Index and ring finger share this middle bone, so a hand takes two and a year 400. Datum: its lower pivot; x along it, y to the palm, z to the fingertip.

Its lower end sits in a fork 7.2 mm wide, on a 3 mm axle in two flanged bushes (4 mm outside, 5.2 mm flange), and bends from 3° back to 87° toward the palm. A link 1.9 mm thick drives it by a 2 mm pin at y 4.7, z 2.6, with 190 N either way.

At z 24 it carries the fingertip, whose tongue is 7 mm wide with a 3.9 mm radius, and which bends from 5° back to 56° toward the palm. That axle is 3 mm, with an M4 × 0.5 thread at one end.

A second link, 1.9 mm thick, comes from the segment below at y −4.8, z 1.7. It crosses this part from back to palm and ends on the fingertip at y 4.9, z 28.2. It moves as the finger bends.

The pad takes 10 N, 44 mm up, and 8 N sideways. The neighbouring fingers leave 9 mm on each side.

Half of this part is clearance for a link that crosses it. I start from a block of 6061, which is strong enough here and quick to mill: first the fork, then both sides, then the link's way from above.

The lower tongue is 7 mm wide, with a 2.1 mm slit for both links. The slit runs higher at the back, where the crossing link enters, and so notches the shoulder. Above it the way opens to 5 mm wide, from y −5.7 to 5.9, so that the link can sweep as the finger bends.

The fork is slotted to 5.9 mm below its axle at the back and 9 mm at the palm, because the fingertip folds toward the palm. The body is 14.2 mm wide. Scoops 1.3 mm deep lighten its sides and still leave about 3 mm of wall beside the way.

The bushes' flanges stand 0.05 mm proud of the tongue and take the side load, so aluminium never rubs on aluminium. The finish is black anodising.

The model, in build123d:

```python
"""Middle segment."""

import math
from build123d import *

UP = (Align.CENTER, Align.CENTER, Align.MIN)
DOWN = (Align.CENTER, Align.CENTER, Align.MAX)
FAR = 120  # a cut that runs right through
MIDDLE_LENGTH = {"": 24, " long": 26.5, " short": 22}
TONGUE = 3.5  # half the width of a tongue
FORK = TONGUE + 0.1  # half the width of the fork that takes it
SLOT = 2.1  # a link's slot
HUB = 3.9  # a tongue's radius round its pivot
LEAD_IN, NOSE = 0.3, 0.6  # the chamfer where one piece enters another, and that of a tongue's end
PIN = 2
PIN_HEAD = (2.4, 0.5)
PIN_SEAT = 2.95
PIVOT = 3
AXLE_THREAD = (4, 0.5)
AXLE_FLOOR = -5.7
BUSH = 4
BUSH_PROUD = 0.05
BUSH_FLANGE, BUSH_ROOM = (5.2, 0.5), 5.6
FIRST_LEVER = (4.7, 2.6)
MIDDLE_SLOTS = {"": (5.9, 9), " long": (8.2, 10.8), " short": (5.6, 8.8)}  # how far below the upper pivot the fork is slotted, at back and palm
MIDDLE_WAY = (5, -5.7, 5.9)  # the width, back and palm of the link's way
MIDDLE_SLOT_END, MIDDLE_WAY_END, MIDDLE_FLOOR, MIDDLE_HEEL = [(-9, 10), (9, 6.8)], 7.2, -3.4, 6.2  # the link's slit notches the shoulder at the back
SCOOP_RADIUS = 12
MIDDLE_SCOOP = {"": 1.3, " long": 1.3, " short": 0.5}


def section(z, left, right, back, palm, fullness, middle=0):
    """A rounded outline at height z. Fullness, for each quarter from +x round by +y: 2 is an ellipse, 5 nearly square."""
    points = []
    for k in range(32):
        c, s = math.sin(math.tau * k / 32), -math.cos(math.tau * k / 32)
        n = fullness[(k // 8 - 1) % 4]
        r = (abs(c) ** n + abs(s) ** n) ** (-1 / n)
        points.append(Vector((right if c > 0 else left) * r * c, middle + (palm if s > 0 else back) * r * s, z))
    return Wire([Edge.make_spline(points, periodic=True, parameters=list(range(33)))])


def limb(rows, fullness):
    """A smooth body through rows of z, half the width, back and palm."""
    return Solid.make_loft([section(z, half, half, (palm - back) / 2, (palm - back) / 2, [fullness] * 4, (palm + back) / 2) for z, half, back, palm in rows])


def outline(points, radii=()):
    """A polygon; radii are (corner, radius)."""
    with BuildSketch() as shape:
        with BuildLine():
            Polyline(*points, close=True)
        make_face()
        for corner, radius in radii:
            fillet(shape.vertices().sort_by_distance((*points[corner], 0))[0], radius)
    face = shape.face()
    return face if face.normal_at().Z > 0 else -face


def belt(*circles):
    """The outline drawn tight round circles (centre, radius) that are listed counter-clockwise."""
    runs = []
    for (a, ra), (b, rb) in zip(circles, circles[1:] + circles[:1]):
        turn = math.atan2(b[1] - a[1], b[0] - a[0]) - math.acos((ra - rb) / math.dist(a, b))
        out = Vector(math.cos(turn), math.sin(turn))
        runs.append((Vector(*a) + out * ra, Vector(*b) + out * rb))
    edges = []
    for (p, q), (following, _) in zip(runs, runs[1:] + runs[:1]):
        edges += [Edge.make_line(p, q), Edge.make_tangent_arc(q, (q - p).normalized(), following)]
    return Face(Wire(edges))


def across(face, x0=-FAR, x1=FAR):
    """An outline in (y, z), drawn along x."""
    return Solid.extrude(Plane.YZ.offset(x0) * face, (x1 - x0, 0, 0))


def through(face, y0=-FAR, y1=FAR):
    """An outline in (x, z), drawn along y."""
    return Solid.extrude(Plane.XZ.offset(-y0) * face, (0, y1 - y0, 0))


def on_side(x, point, way=1):
    """A place on a face at x; its z points out of that face."""
    return Location(Plane((x, *point), x_dir=(0, 0, 1), z_dir=(way, 0, 0)))


def axle_hole():
    """From the middle of a fork: the thread in the near cheek, and the blind reamed seat in the far one."""
    Cylinder(AXLE_THREAD[0] / 2, FAR, align=UP, mode=Mode.SUBTRACT)
    Cylinder(PIVOT / 2, -AXLE_FLOOR, align=DOWN, mode=Mode.SUBTRACT)


def pin_head(diameter):
    return diameter + PIN_HEAD[0] - PIN


def pin_hole(diameter=PIN, depth=FAR):
    """From the head's seat."""
    Cylinder(diameter / 2, depth, align=DOWN, mode=Mode.SUBTRACT)
    Cylinder(pin_head(diameter) / 2 + 0.1, 8, align=UP, mode=Mode.SUBTRACT)


def nose(z):
    """The two wedges that give a tongue, which ends at z, its lead-in."""
    out = math.copysign(1, z)
    return [through(outline([(x * (TONGUE - 2 * NOSE), z + out * NOSE), (x * (TONGUE + NOSE), z + out * NOSE), (x * (TONGUE + NOSE), z - out * 2 * NOSE)])) for x in (1, -1)]


def tongue_holes(lever):
    """The bore of a tongue's two bushes, with their flanges' seats, and its link pin's hole."""
    with Locations(*[on_side(way * (TONGUE + BUSH_PROUD - BUSH_FLANGE[1]), (0, 0), way) for way in (1, -1)]):
        CounterSinkHole(BUSH / 2, BUSH / 2 + LEAD_IN, TONGUE, 90)
        Cylinder(BUSH_ROOM / 2, 1, align=UP, mode=Mode.SUBTRACT)
    with Locations(on_side(PIN_SEAT, lever)):
        pin_hole()


def fork_slot(bottom):
    return outline([(-FORK, bottom + FORK), (FORK, bottom + FORK), (FORK, FAR), (-FORK, FAR)]).fuse(Face(Wire.make_circle(FORK)).moved(Pos(0, bottom + FORK))).clean().face()


def scoop(x, low, high, deep):
    """The barrel that hollows a segment's side, which lies at x, between two heights."""
    over = 1.3
    reach, rise = over * (high - low) / 2, over**2 * deep
    edge = Edge.make_three_point_arc((SCOOP_RADIUS - rise, 0, -reach), (SCOOP_RADIUS, 0, 0), (SCOOP_RADIUS - rise, 0, reach))
    a, b = edge.start_point(), edge.end_point()
    rim = Wire([edge, *Wire.make_polygon([b, (0, 0, b.Z), (0, 0, a.Z), a], close=False).edges()])
    return Solid.revolve(Face(rim), 360, Axis.Z).moved(Pos(x + math.copysign(SCOOP_RADIUS - deep, x), 0, (low + high) / 2) * Rot(0, 0, 90))


size = ""

length, (back_slot, palm_slot), (wide, back, palm) = MIDDLE_LENGTH[size], MIDDLE_SLOTS[size], MIDDLE_WAY
rows = [(-5, 7, -6.7, 7.1), (8, 7.1, -6.7, 7), (length - 6, 6.8, -6.5, 6.9), (length + 6, 6.7, -6, 6.8)]
shoulder = [(-9, 6.9), (-1, 8.5), (9, 9.6)]
top = [(9, length - 4.6), (0.9, length + 3.9), (-3.5, length + 3.9), (-9, length + 0.6)]
tongue = belt(((0, 0), HUB), ((6.5, 4), 2.5), ((2.5, 9), 2.5)).fuse(outline([(-2, 1), (9, 4), (9, 10), (-9, 10), (-9, MIDDLE_HEEL), (-2, MIDDLE_HEEL)], [(5, 1.1)])).clean().face()
with BuildPart() as segment:
    add(across(outline(shoulder + top, [(4, 3.5), (5, 3.5)])))
    add(across(tongue, -TONGUE, TONGUE))
    add(limb(rows, 2.4), mode=Mode.INTERSECT)
    add([scoop(way * 6.9, 9.6, length - 1.8, MIDDLE_SCOOP[size]) for way in (-1, 1)], mode=Mode.SUBTRACT)
    add(across(outline([(-9, -9), (9, -9), *MIDDLE_SLOT_END[::-1]]), -SLOT / 2, SLOT / 2), mode=Mode.SUBTRACT)
    add(through(fork_slot(length - back_slot)), mode=Mode.SUBTRACT)
    add(through(fork_slot(length - palm_slot), MIDDLE_FLOOR, FAR), mode=Mode.SUBTRACT)
    with BuildSketch(Plane.XY.offset(MIDDLE_WAY_END)):  # the link's way
        with Locations((0, (back + palm) / 2)):
            SlotOverall(palm - back, wide, rotation=90)
    extrude(amount=length, mode=Mode.SUBTRACT)
    add(nose(-HUB), mode=Mode.SUBTRACT)
    tongue_holes(FIRST_LEVER)
    with Locations(on_side(0, (0, length))):
        axle_hole()

result = segment.part
```
